This end shield closes the gearbox end of an induction motor, holds its bearing and carries the motor on the gearbox; 8,000 a year, in water jets. From the gearbox's pad and the motor's axis, the pad has a 30 mm bore 3 mm deep, an O-ring of 60.5 mm mean diameter and holes for four M4 screws on a 23 mm radius at −15, 50, 130 and 195°; a 32 × 9 mm ball bearing starts 5 mm out, and a steel shell, 85 mm inside and 88.9 mm outside, starts 18.2 mm out, clamped by four M4 tie bolts at x and y ±34.7 mm, heads toward the gearbox. The rotor has 0.35 mm of air, a jam loads the pinion tangentially with 0.45 N m / 5.5 mm = 82 N, the gearbox is earthed through this part, and a tube passes 49 mm below the axis.

Bearing and shell must share one axis, because the rotor has only 0.35 mm of air. I die-cast the shield in A380, which forms its hollows and bosses in one shot, and turn the bearing seat and the shell's spigot in one chucking.

- **Neck.** A 65 mm neck, 12.5 mm long, covers the pad's O-ring and leaves room for the tie bolts' heads. The bearing sits mostly inside it, close to the pinion.
- **Bosses.** The four screw bosses run from the bearing's wall to the neck's wall, so they also serve as ribs.
- **Flange.** It is 93 mm across, with ears only at the tie bolts. A full circle round the ears would be 106 mm, and would hit the tube.
- **Shell joint.** The shell bears on a raised 91 mm land, left bare for the earth. The 84.96 mm spigot centres it and has an O-ring groove.
- **Pilot.** A 29.96 mm pilot centres the motor on the gearbox.

CAD program (FreeCAD, mm):

```python
"""Drive shield. z = 0 is the flange's inner face; the neck and its pilot reach back to the gearbox."""

import math
import FreeCAD as App
import Part
from FreeCAD import Vector

M4_CLEAR = 4.5
PLAY = 0.04
RING_GROOVE_W = 2
RING_GROOVE_DEPTH = 1.15
WALL = 3
FLANGE_D = 93
FLANGE_T = 5
TIE_XY = 34.7
EAR_R = 4
MOTOR_NECK_D, MOTOR_NECK_L, LAND_D, LAND_H = 65, 12.5, 91, 0.7
SHELL_MOUTH_D = 85
REGISTER_L = 6.2
REGISTER_GROOVE_Z = 2.6
REGISTER_D, REGISTER_GROOVE_D = SHELL_MOUTH_D - PLAY, SHELL_MOUTH_D - 2 * RING_GROOVE_DEPTH
PILOT_D = 30
PILOT_L = 3
MOUNT_R = 23
MOUNT_ANGLES = (-15, 50, 130, 195)
BEARING_D = 32
BEARING_W = 9
BEARING_BOSS_D = 39
SHAFT_HOLE_D = 22
DRIVE_SEAT = 7.5

AXIS = Vector(0, 0, 1)


def polar(r, degrees):
    return r * math.cos(math.radians(degrees)), r * math.sin(math.radians(degrees))


def corners(x, y):
    return [(x, y), (-x, y), (-x, -y), (x, -y)]


TIES = corners(TIE_XY, TIE_XY)
MOUNTS = [polar(MOUNT_R, angle) for angle in MOUNT_ANGLES]


def turned(*points):
    """A solid of revolution about z, through (radius, z) points."""
    outline = [Vector(r, 0, z) for r, z in points]
    return Part.Face(Part.makePolygon(outline + outline[:1])).revolve(Vector(), AXIS, 360)


def cylinders(d, height, places=((0, 0),), z=0):
    """Upright cylinders from the level z, for bores and holes."""
    return [Part.makeCylinder(d / 2, height, Vector(x, y, z)) for x, y in places]


def line(start, end):
    return Part.LineSegment(start, end).toShape()


def arc(start, middle, end):
    return Part.Arc(start, middle, end).toShape()


def flange_outline(inset, z):
    """A round flange, drawn out into four ears for the tie bolts."""
    reach = math.hypot(TIE_XY, TIE_XY)
    tangent = math.degrees(math.acos((FLANGE_D / 2 - EAR_R) / reach))

    def rim(degrees):
        return Vector(*polar(FLANGE_D / 2 - inset, degrees), z)

    edges = []
    for i, ear in enumerate(TIES):
        a = 45 + 90 * i
        low, tip, high = [Vector(*ear, 0) + Vector(*polar(EAR_R - inset, a + side * tangent), z) for side in (-1, 0, 1)]
        edges += [
            line(rim(a - tangent), low),
            arc(low, tip, high),
            line(high, rim(a + tangent)),
            arc(rim(a + tangent), rim(a + 45), rim(a + 90 - tangent)),
        ]
    return Part.Wire(edges)


def slot_outline(r, z):
    """A radial slot on the x axis, 8 between its centres."""
    near, far = MOUNT_R + 1 - 4, MOUNT_R + 1 + 4
    return Part.Wire([
        line(Vector(near, -r, z), Vector(far, -r, z)),
        arc(Vector(far, -r, z), Vector(far + r, 0, z), Vector(far, r, z)),
        line(Vector(far, r, z), Vector(near, r, z)),
        arc(Vector(near, r, z), Vector(near - r, 0, z), Vector(near, -r, z)),
    ])


def register(way):
    """The shell bears, metal on metal, on a bare land, and is centred by a spigot with an O-ring."""
    land, r, groove, low, high = LAND_D / 2, REGISTER_D / 2, REGISTER_GROOVE_D / 2, REGISTER_GROOVE_Z, REGISTER_GROOVE_Z + RING_GROOVE_W
    points = [(0, 0), (land, 0), (land, LAND_H), (r, LAND_H), (r, low), (groove, low), (groove, high), (r, high), (r, REGISTER_L - 0.5), (r - 0.5, REGISTER_L), (0, REGISTER_L)]
    return turned(*[(x, way * z) for x, z in points])


face, seat = -FLANGE_T - MOTOR_NECK_L, -FLANGE_T - DRIVE_SEAT
inside, neck_r, pilot = REGISTER_D / 2 - WALL, MOTOR_NECK_D / 2, (PILOT_D - PLAY) / 2

room = turned((BEARING_BOSS_D / 2, REGISTER_L), (BEARING_BOSS_D / 2 + 0.8, face + WALL), (neck_r - WALL - 0.3, face + WALL), (neck_r - WALL + 0.3, -1.5),
              (inside - 0.3, -1.5), (inside + 0.1, REGISTER_L))
# the seam goes under a mount's boss, so that it splits no wall between the bosses
room = room.rotated(Vector(), AXIS, MOUNT_ANGLES[0])
floor_edges = [e for e in room.Edges if isinstance(e.Curve, Part.Circle) and abs(e.CenterOfMass.z - face - WALL) < 1e-3]
room = room.makeFillet(1, floor_edges)
boss_h = -FLANGE_T + 1.5 - face - WALL
boss = Part.makeLoft([slot_outline(8.6 / 2, face + WALL),
                      slot_outline(8.6 / 2 - boss_h * math.tan(math.radians(2)), face + WALL + boss_h)], True, True)
room = room.cut([boss.rotated(Vector(), AXIS, angle) for angle in MOUNT_ANGLES])

shield = Part.makeLoft([flange_outline(0, 0),
                        flange_outline(FLANGE_T * math.tan(math.radians(3)), -FLANGE_T)], True, True)
shield = shield.makeFillet(0.6, [e for e in shield.Edges if abs(e.CenterOfMass.z + FLANGE_T) < 1e-3])
neck = turned((0, face - PILOT_L), (pilot - 0.4, face - PILOT_L), (pilot, face - PILOT_L + 0.4), (pilot, face), (neck_r, face), (neck_r + 0.4, -FLANGE_T), (0, -FLANGE_T))
shield = shield.fuse(neck).fuse(register(1)).removeSplitter()
shield = shield.cut(room)
shield = shield.cut(cylinders(BEARING_BOSS_D + 2, FLANGE_T + REGISTER_L, z=seat + BEARING_W))
shield = shield.cut(cylinders(BEARING_D, BEARING_W, z=seat))
shaft_r, shaft_l = (SHAFT_HOLE_D + 1) / 2, seat - face + PILOT_L
shield = shield.cut(Part.makeCone(shaft_r - shaft_l * math.tan(math.radians(3)), shaft_r, shaft_l, Vector(0, 0, face - PILOT_L)))
shield = shield.cut(cylinders(4, -face, MOUNTS, face))
shield = shield.cut(cylinders(M4_CLEAR, FLANGE_T, TIES, -FLANGE_T))

result = shield.removeSplitter()
Part.show(result)
```
